One pin joins a crawler's car to the X-ray generator it pushes. Crews pull it out in the field to carry the two apart. Distances are along the pin from the right face of the fork.

- The nickel-plated steel fork is 80 mm wide, with a gap from 22.8 to 57.2 mm.
- Its bore is 12 mm from the right face to a depth of 66 mm. From 67 mm to the far face it is tapped M10.
- In the gap sits a block with two plain bushes, bore 12 mm, at 23 to 35 and 45 to 57 mm. It pitches on the pin by 20 degrees each way.
- Worst load: the generator hangs on the joint's pitch stop and presses across the pin with 6.1 kN.
- Nothing may stand out of the left face. On the right there is room for a spanner.
- Mud and water; it must come loose after weeks outdoors.
- 60 a year.

The pin is bearing, lock and quick release in one, so it is a screw with a plain shank. It is turned from 17 mm hexagon 304 bar, which stays as the 6 mm high head, and it doesn't rust. The fork's steel would, wherever its nickel wears through, and would then grip the pin, so shank and thread go in greased.

The shank is 11.96 mm, to run in the bushes, and 61 mm long. It thus reaches 3.8 mm into the left cheek, and both cheeks support it. The 6.1 kN load gives 27 MPa in double shear. From the middle of a bush to the middle of that short seat is about 8 mm, so bending reaches roughly 150 MPa. Annealed 304 yields at about 205, so this is the pin's limit.

A 3 mm cone leads down to the M10 thread. The thread passes the bushes without touching them, and the cone then finds the way for the shank. Shank and cone end at 64 mm, short of the bore's end, so the head seats first. The tip stops at 79 mm, inside the left face.

CAD program (OpenSCAD, mm):

```openscad
// Coupling pin.

$fn = 96;

LEAD = 0.5;                                                 // lead-in chamfer
SLIDE_FIT = 0.02;
PIN_D = 12;
PIN_HEAD = [17, 6];
PIN_SHANK = 61;
PIN_CONE = 3;
PIN_L = 79;

flats = PIN_HEAD[0];
high = PIN_HEAD[1];
r = PIN_D / 2 - SLIDE_FIT;
tip = 10 / 2;
lead = 2.5 * LEAD;

union() {
    translate([0, 0, -high])
        cylinder(h = high, r = flats / 2 / cos(30), $fn = 6);
    rotate_extrude()
        polygon([
            [0, -high / 2], [r, -high / 2],                 // rooted in the head
            [r, PIN_SHANK], [tip, PIN_SHANK + PIN_CONE],
            [tip, PIN_L - lead], [tip - lead, PIN_L], [0, PIN_L]
        ]);
}
```
